Four of these rings seal the sliding spool of a hand air valve, so we need 80,000 a year. Each sits in a steel groove with a floor 4.6 mm across, 1.3 mm wide, between lands 7.5 mm across. It slides in an 8.0 mm bore with a stroke of 4 mm.

Two of the four also leave the bore, one at a time. They stand free in an 11.5 mm chamber with up to 8 bar beside them, then ride back in over a 2 mm radius. They must not be lifted out of the groove or nicked on the way. Drag counts, because a hand moves all four at once, so aim for about 0.15 mm of squeeze a side. PTFE grease, sometimes mineral oil in the air, -20 to 70 °C.

NBR stands the grease and mineral oil, and compression moulding suits a small closed ring.

The section is deep and narrow: 1.9 mm radially by 1.1 mm wide. Once fitted, about 1.45 mm of it stands between the steel lands and only 0.4 mm outside, so air has little to lift. The 1.1 mm width leaves 0.2 mm of side room for the rubber to spread when squeezed.

An inside diameter of 4.3 mm stretches 7% onto the groove's floor and keeps the ring seated when the bore no longer holds it. Stretching thins the section to about 1.85 mm in a 1.7 mm space, which gives the 0.15 mm of squeeze.

Both edges are full 0.55 mm radii, so the ring climbs the shoulder without a corner to catch. The mould parts 45 degrees up the edge, off the sealing bands.

The model, in CadQuery:

```python
"""Spool seal."""

import cadquery as cq

SEAL_ID, SEAL_SECTION, SEAL_W = 4.3, 1.9, 1.1

# At its free size; fitted, it is stretched onto the groove's floor and squeezed by the bore
seal = (
    cq.Workplane("XZ")
    .pushPoints([((SEAL_ID + SEAL_SECTION) / 2, 0)])
    .slot2D(SEAL_SECTION, SEAL_W)
    .revolve(360, (0, 0, 0), (0, 1, 0))
)

result = seal
```
